- Rod end that tilts a wafer-sensing frame by pushing and pulling a cross rod on its tail.
- Datum: the tip of the piston rod when drawn in. The rod has an M5 male thread 12 mm long, flats 5 mm apart by which a spanner turns it, and a lock nut 2.5 mm thick.
- The cross rod, hardened and Ø5.97, lies 30.7 mm beyond the datum, square to the piston rod. It rises or falls by 1 mm as the frame tilts.
- Stroke 7 mm; force up to 59 N.
- Setting: 1 mm here moves the sensors about 6 mm, so the length must be adjustable and then locked, with spanner access.
- Above it, a door arm's foot comes within 12 mm of the piston rod's axis.
- Runs dry in a clean room; 400 a year.

Adjustment comes from the thread. The M5 hole is tapped 10 mm deep and the rod normally enters 7 mm, so there is room to shorten as well as lengthen. The eye is therefore 37.7 mm from the knuckle's root.

The cross rod moves on an arc, so the eye is a slot: 6.05 mm along the thrust and 8.75 mm across it. That leaves 1.4 mm each way for the 1 mm rise, and only 0.08 mm of play in the direction that places the sensors.

Loads are small, but the cross rod bears on the slot's flat sides along a line only. With the eye 10 mm thick, 59 N would give a peak of about 260 MPa there on 303 stainless. That would not dent it, but the two steels would rub dry at every tilt: the eye would score, shed metal in the clean room and gain play. The knuckle is therefore made of unfilled PEEK. The peak is then about 50 MPa, half the yield strength of PEEK, and no metal rubs on metal. The lock nut is tightened to 0.5 N m only, which puts about 28 MPa on the knuckle's root. The head is 15 mm across, which stays under the door arm. Beyond each end of the slot it keeps 3 mm of PEEK in the middle of the eye and 1.2 mm at the flats, 25 mm² in all, so 59 N pulls it with only 1.2 MPa. The neck is 10 mm round the thread. Flats 10 mm apart, milled after turning, thin the eye and take the spanner.

The model, in OpenSCAD:

```openscad
// Mapper knuckle, of unfilled PEEK. z = 0 is its root and z runs toward the eye; the tip of the piston rod, the brief's datum, is at z = 7.

$fn = 96;
eps = 0.01;

PITCH = 0.8;  // M5
PLATE_FRONT = 16;
PIVOT_X = -28;
MAPPER_LEAN = 1.35;
TAIL_ROD = [15, -96];
TAIL_ROD_AT_X = PIVOT_X + TAIL_ROD[0] * cos(MAPPER_LEAN) - TAIL_ROD[1] * sin(MAPPER_LEAN);
TAIL_ROD_D = 6;
TAIL_ROD_L = 120;
LIFT_GUIDE_HEIGHT = 24;
CARRIAGE_T = 12;
CARRIAGE_X = PLATE_FRONT + LIFT_GUIDE_HEIGHT + CARRIAGE_T;
TILT_THREAD = 5;
TILT_REACH = 32;
KNUCKLE_THREAD_L = 10;
TILT_KNUCKLE = TILT_REACH - 7;  // from the cylinder's face to the knuckle's root; turning the rod in its knuckle moves the sensors, 6 mm for 1

eye = CARRIAGE_X - TILT_KNUCKLE - TAIL_ROD_AT_X;

// A threaded hole, drilled up from z = 0.
module blind_thread(d, depth) {
    translate([0, 0, -eps])
        cylinder(d = d, h = depth + eps);
    translate([0, 0, -eps])
        cylinder(d = d - PITCH, h = depth + 3 * PITCH + eps);
}

// A rod end, its root on z = 0.
module knuckle(eye, head, flats, nose, neck, neck_l) {
    difference() {
        rotate_extrude()
            polygon([
                [0, 0],
                [neck / 2, 0],
                [neck / 2, neck_l],
                [head / 2, neck_l + (head - neck) / 2],
                [head / 2, eye + nose - 1],
                [head / 2 - 1, eye + nose],
                [0, eye + nose]
            ]);
        for (side = [-1, 1])  // the eye's cheeks take a spanner
            translate([-head / 2, side > 0 ? flats / 2 : -head, eye - nose])
                cube([head, head - flats / 2, 2 * nose + eps]);
    }
}

difference() {
    knuckle(eye, head = 15, flats = 10, nose = 8, neck = 10, neck_l = 9);

    // the tail rod rises and falls in it as the frame tilts
    translate([0, 0, eye])
        rotate([90, 0, 0])
            linear_extrude(TAIL_ROD_L, center = true)
                hull()
                    for (side = [-1, 1])
                        translate([side * 0.45 * TAIL_ROD_D / 2, 0])
                            circle(d = TAIL_ROD_D + 0.05);

    blind_thread(TILT_THREAD, KNUCKLE_THREAD_L);
}
```
